- Holds a hand-operated reagent pump on a GL45 bottle. The pump must still be able to turn inside this part, so that its spout can be aimed.
- Heights are from this part's lower edge. The bottle's round thread, 45.3 × 4 mm, enters from below, and the bottle's rim seals at 18 mm.
- The part draws down a flange on the pump, 41.6 mm across, by its top face at 23 mm. Above the flange the pump is 38 mm across.
- A shell fixed to the pump starts at 26 mm and must not rub.
- It is tightened by hand to about 1 N·m. A pull of 100 N on the plunger also reaches it through the flange.
- Splashes of aqueous reagent (pH 4 to 11) and ethanol, 15 to 40 °C, steam at 121 °C.
- 10,000 a year.

Aiming the spout rules out a nut fixed to the pump, so this one is a loose ring with an inward lip. The lip's 38.4 mm bore turns freely on the 38 mm body and catches 1.6 mm of the flange all round. That is 201 mm², so a 100 N pull presses on it with only 0.5 MPa. The lip is 2.5 mm thick and ends at 25.5 mm, 0.5 mm below the fixed shell.

PP stands the reagents and steam, and 10,000 a year pays for an injection mould. Its core unscrews from the thread, which runs 21 mm up the bore. The wall outside the 45 mm bore is 3.4 mm at the foot, and the outside leans in by 1 in 100 to leave the mould.

Fingers need a hold for 1 N·m, so 75 small ribs stand 0.6 mm proud round the lowest 5.5 mm. The top edge is rounded.

CAD program (CadQuery, mm):

```python
"""Bottle nut."""

import cadquery as cq

SLOPE = 0.01
PLAY = 0.2
GL45 = 45
NUT_R, NUT_H, NUT_CEILING = 25.9, 25.5, 23
RIB_R, RIB_W, RIB_H, RIBS = 26.5, 1.1, 5.5, 75
BLOCK_D = 38

top_r, bore_r = NUT_R - NUT_CEILING * SLOPE, BLOCK_D / 2 + PLAY
nut = (
    cq.Workplane("XZ")
    .moveTo(GL45 / 2 + 0.8, 0)
    .lineTo(NUT_R, 0)
    .lineTo(top_r, NUT_CEILING)
    .threePointArc((top_r - 0.7, NUT_H - 0.7), (top_r - 2.4, NUT_H))
    .lineTo(bore_r, NUT_H)
    .lineTo(bore_r, NUT_CEILING)
    .lineTo(GL45 / 2, NUT_CEILING)
    .lineTo(GL45 / 2, 0.8)
    .close()
    .revolve(360, (0, 0, 0), (0, 1, 0))
)
ribs = (
    cq.Workplane("XY")
    .polarArray(RIB_R - 0.6, 0, 360, RIBS)
    .rect(1.2, RIB_W)
    .extrude(RIB_H, taper=1)
)

result = nut.union(ribs)
```
